Two equal gears turn a wrist drive through a right angle, and a robot has two such pairs. One design must serve in all four places, so 2,000 a year.

Duty is 16 N·m rated and 40 N·m peak, at up to 3,020 rpm in both directions, in an oil bath.

Datum: the point where the two shafts' axes cross, z along the gear's own shaft.
- The shaft is 20.01 mm across from z = 26, where it ends, to z = 44, where a shoulder or shim stops the gear.
- A 6 x 6 x 16 key, sunk 3.5 mm, is centred at z = 35. Both shafts of a pair have their keys at the same angle.
- The gear is fitted to its shaft on the bench, and the two then go in together through a 72 mm bore.

The gear must not work loose on its shaft.

The 72 mm bore sets the size. Sixteen teeth of module 4 measure 69.1 mm over their tips and just pass. With a face of 12 mm, 40 N·m puts 1.44 kN on a tooth at mid-face, or about 105 MPa of bending. Case-hardened 16MnCr5 carries that.

The blank is turned and broached, its teeth are milled, and the gear is case-hardened to 60 HRC. A vibrating bowl then smooths the flanks. Straight teeth keep this cheap, but the distortion of the quench remains, so each tooth is thinned by 0.2 mm for backlash, and the pair will be louder than ground spiral gears.

The bore is ground last, to 19.97 mm, and grips the shaft by 0.04 mm. The key carries the torque. A 36 mm hub reaches back to the stop at z = 44 and leaves 5 mm of metal over the keyway.

The tooth gaps lie a quarter pitch off the keyway. Two identical gears therefore mesh with their keys in line.

CAD program (CadQuery, mm):

```python
"""Small bevel gear."""

import math
import cadquery as cq


def polar(r, degrees):
    return r * math.cos(math.radians(degrees)), r * math.sin(math.radians(degrees))


LEAD_IN = 0.5
GEAR_FIT = 0.03

# DIN 6885 A
key_w, key_h, key_sunk = 6, 6, 3.5

module, tip_height, flank_depth, backlash = 4, 3.6, 2.7, 0.2
teeth, face, bore, hub = 16, 12, 20 - GEAR_FIT, 36
z0, z1 = 26, 44


def lead_in(before, corner, after):
    """The two points that replace a square corner of an outline."""
    p = cq.Vector(*corner)
    ends = [p + (cq.Vector(*q) - p).normalized() * LEAD_IN for q in (before, after)]
    return [(e.x, e.y) for e in ends]


def half_tooth(r, module, teeth, backlash=0):
    """Half the angle, in degrees, that a 20 degree involute tooth covers at radius r."""
    pressure = math.radians(20)
    at_r = math.acos(min(module * teeth / 2 * math.cos(pressure) / r, 1))
    return math.degrees((math.pi / 2 - backlash / module) / teeth + math.tan(pressure) - pressure - math.tan(at_r) + at_r)


# The pitch cone's length, and the plane square to it at the heel; that plane's x points at the tips of the teeth
length = module * teeth / math.sqrt(2)
pitch_radius = module * teeth / 2
heel = cq.Plane(origin=(pitch_radius, 0, pitch_radius), xDir=(1, 0, -1), normal=(1, 0, 1))

# The blank's corners as (radius, z)
toe = 1 - face / length
tip, back = heel.toWorldCoords((tip_height, 0)), heel.toWorldCoords((-8, 0))
dish = tip.x * toe - (z0 - tip.z * toe)

toe_tip = (tip.x * toe, tip.z * toe)
heel_tip = (tip.x, tip.z)
heel_back = (back.x, back.z)
hub_foot, hub_top = (hub / 2, back.z), (hub / 2, z1)
bore_top, bore_foot = (bore / 2, z1), (bore / 2, z0)
dish_foot = (dish - 0.5, z0)
dish_rim = (tip.x * toe - 0.5, tip.z * toe)

blank = (
    cq.Workplane("XZ")
    .polyline([
        toe_tip,
        *lead_in(toe_tip, heel_tip, heel_back),
        heel_back,
        hub_foot,
        *lead_in(hub_foot, hub_top, bore_top),
        *lead_in(hub_top, bore_top, bore_foot),
        *lead_in(bore_top, bore_foot, dish_foot),
        dish_foot,
        dish_rim,
    ])
    .close()
    .revolve(360, (0, 0), (0, 1))
)

# Flank, round root and flank of one gap at the heel, after the equivalent spur gear
spur_teeth = teeth * math.sqrt(2)
radii = [length - flank_depth + (flank_depth + tip_height + 1) * k / 6 for k in range(7)]
flank = [polar(r, 180 / spur_teeth - half_tooth(r, module, spur_teeth, backlash)) for r in radii]
left, right = ([(x - length, side * y) for x, y in flank] for side in (1, -1))
root = (left[0][0] - 0.88 * left[0][1], 0)

outline = (
    cq.Workplane(heel)
    .spline(left[::-1])
    .threePointArc(root, right[0])
    .spline(right[1:], includeCurrent=True)
    .close()
    .val()
)

# The gap narrows towards the apex of the pitch cone, at the origin
gap = cq.Solid.makeLoft([outline.scale(f) for f in (0.95 - face / length, 1.05)], True)
gaps = cq.Compound.makeCompound(
    [gap.rotate((0, 0, 0), (0, 0, 1), 360 * (k + 0.25) / teeth) for k in range(teeth)]
)

keyway_top = round(bore) / 2 + key_h - key_sunk + 0.3
keyway = (
    cq.Workplane("XY", origin=(0, 0, z0))
    .box(keyway_top, key_w, z1 - z0, centered=(False, True, False))
)

result = blank.cut(gaps).cut(keyway)
```
